A disc brush arm on a robot sweeper is held out by an extension spring that lies along the front crossbar. The spring's fixed end hooks into an M8 eye bolt, whose nuts set the tension. Design what the bolt is fixed to.

- The crossbar is steel tube, 40 mm deep and 50 mm high. Its lower front edge is the datum.
- The bolt's axis is parallel to the bar, 39.6 mm ahead of that edge and 20 mm below it. A nut sits on each side.
- The pull is along the bar: 500 N with the arm out, 800 N each time it folds, perhaps fifty times a day. Folded, it leans 5° in toward the bar. The bolt's eye stands 55 mm from the near face of what it is fixed to.
- A plastic cover stands 75 mm ahead of the bar's front face.
- Splashed with water and grit.

Needed: two for each machine, 400 a year.

The bolt lies diagonally off the bar's corner, 44 mm away, and pulls square to any plate that reaches out to it. So the plate bends across its thickness, and the root must be broad.

I notch the plate round the corner, so that it is welded to both the front face and the underside. It tapers from about 52 mm across at the corner to a 13 mm radius round the bolt. The folded pull makes 800 × 0.044 = 35 N m. Its lean puts 800 × sin 5° = 70 N sideways on the eye, 59 mm from the middle of the plate, which adds 4 N m. On 52 × 8 mm the 39 N m make 70 MPa, comfortable for S235 under repeated load. In 5 mm plate it would be about 180 MPa.

A tab on the front face alone would leave one short weld to take all the twist. The L-shaped seat also places the part in height and depth without a jig.

The hole is 9 mm for the M8 bolt. The tip ends 53 mm ahead of the bar, clear of the cover. The flat outline is laser-cut and coated after welding.

The model, in FreeCAD:

```python
"""Spring anchor. Takes an arm spring's eye bolt, ahead of the crossbar and below it.

Drawn from the machine's origin, in side view: x runs aft, y up and z along the bar. The bar's lower front edge is at x = -1160, y = 215.
"""

import math
import FreeCAD as App
import Part
from FreeCAD import Vector

CLEAR = {3: 3.4, 4: 4.5, 5: 5.5, 6: 6.6, 8: 9, 10: 11}
TUBE = 40
PLATE = 8
BOOM_Z = 240
KNUCKLE_X = -1140
FORK_GAP = 50
ARM_SWEEP = 22
SPRING_EYE = (-13, 59)
POST_GROOVE = (11, 5, 49)
LUG = (26, 30)


def sin(degrees):
    return math.sin(math.radians(degrees))


def cos(degrees):
    return math.cos(math.radians(degrees))


def slope(a, b):
    """Degrees by which the line from a to b leans from its second axis toward its first."""
    return math.degrees(math.atan2(b[0] - a[0], b[1] - a[1]))


def polar(radius, degrees, about=(0, 0)):
    return Vector(about[0] + radius * cos(degrees), about[1] + radius * sin(degrees), 0)


def wrap(circles):
    """The face inside a band laid round circles (x, y, radius), given anticlockwise."""
    pairs = list(zip(circles, circles[1:] + circles[:1]))
    turns = [90 - slope(a, b) - math.degrees(math.acos((a[2] - b[2]) / math.dist(a[:2], b[:2]))) for a, b in pairs]
    edges = []
    for (a, b), before, after in zip(pairs, turns[-1:] + turns, turns):
        edges.append(Part.Arc(*[polar(a[2], turn, a) for turn in (before, before + (after - before) % 360 / 2, after)]).toShape())
        edges.append(Part.LineSegment(polar(a[2], after, a), polar(b[2], after, b)).toShape())
    return Part.Face(Part.Wire(edges))


# The eye bolt's axis in side view, level with the groove in the arm's spring post
x = KNUCKLE_X + SPRING_EYE[0] * cos(90 - ARM_SWEEP) - SPRING_EYE[1] * sin(90 - ARM_SWEEP)
z = BOOM_Z + PLATE / 2 - POST_GROOVE[2]
front, low = KNUCKLE_X - TUBE / 2, BOOM_Z - FORK_GAP / 2

anchor = wrap([(x, z, LUG[0] / 2), (KNUCKLE_X, low, 14), (front, BOOM_Z, 14)]).extrude(Vector(0, 0, PLATE))
anchor = anchor.cut(Part.makeBox(2 * TUBE, 2 * FORK_GAP, PLATE, Vector(front, low, 0)))

result = anchor.cut(Part.makeCylinder(CLEAR[8] / 2, PLATE, Vector(x, z, 0)))
Part.show(result)
```
